A satellite receiver with a compass must stand clear of a drone's power cables. Design the mast that holds it above the hub cover; 40 a year.

Datum: the floor of the base's socket, 2 mm above the cover. The socket is 8.2 mm wide and 8 mm deep, with an M3 set screw 3 mm up. An M4 screw comes up through the floor by 5.8 mm. The receiver has a D-shaped socket, 8.2 mm wide and 10 mm deep, its flat 3.4 mm from the axis, with an M3 set screw 3.5 mm above its mouth. Both set screws and the receiver's flat are on the side toward the nose. That mouth should be at least 65 mm above the cover.

The compass must keep its heading to the nose, so nothing may turn. Allow for a 50 N knock at the receiver, 78 mm above the base's top. It must not be magnetic or corrode.

A compass rules out steel, so this is 8 mm bright bar in 6061-T6, which fits both sockets as it comes. It is faced to 82 mm, chamfered and powder coated. The thread, the lower 8 mm and the upper 10 mm are masked, since powder adds 0.12 to 0.2 mm to the diameter and the sockets have only 0.2 mm of play. The receiver's mouth then stands 74 mm above the cover.

At the base's top, 50 N × 78 mm = 3.9 N m. The M4 hole reaches past that height, and the bar around it sees about 83 MPa, well below yield. The bar is solid because its foot needs a thread for the screw.

The foot has an M4 thread, 11 mm deep, for the screw from below. A screw alone would let the mast turn, so a flat is milled at each end, 3.3 mm from the axis and on the same side. The lower one is 7 mm long and stays hidden in the base. The upper one is 11 mm, to suit the D socket. The set screws press on these flats and hold the heading.

The part in CadQuery (millimetres):

```python
"""Mast."""

import math
import cadquery as cq

PITCH = {3: 0.5, 4: 0.7, 5: 0.8, 6: 1.0}
SPACER_THREAD = 11
MAST_D = 8
MAST_L = 82
MAST_FLAT = 3.3
MAST_FLAT_LS = (7, 11)
MAST_LEAD = 0.4


def tapped(d, depth):
    """A blind tapped hole down from z = 0: thread at its major diameter, the tap drill three pitches deeper, and the drill's point."""
    core, bottom = (d - PITCH[d]) / 2, depth + 3 * PITCH[d]
    return (
        cq.Workplane("XZ")
        .polyline([(0, 0), (d / 2, 0), (d / 2, -depth), (core, -depth), (core, -bottom), (0, -bottom - core * math.tan(math.radians(31)))])
        .close()
        .revolve(360, (0, 0), (0, 1))
    )


hole, (below, above) = tapped(4, SPACER_THREAD), MAST_FLAT_LS
mast = (
    cq.Workplane("XY")
    .circle(MAST_D / 2)
    .extrude(MAST_L)
    .edges("%CIRCLE")
    .chamfer(MAST_LEAD)
    .cut(hole.rotate((0, 0, 0), (1, 0, 0), 180))
)
for z, length in ((0, below), (MAST_L - above, above)):
    flat = cq.Workplane("XY", origin=(MAST_FLAT, 0, z)).box(MAST_D, MAST_D, length, centered=(False, True, False))
    mast = mast.cut(flat)

result = mast
```
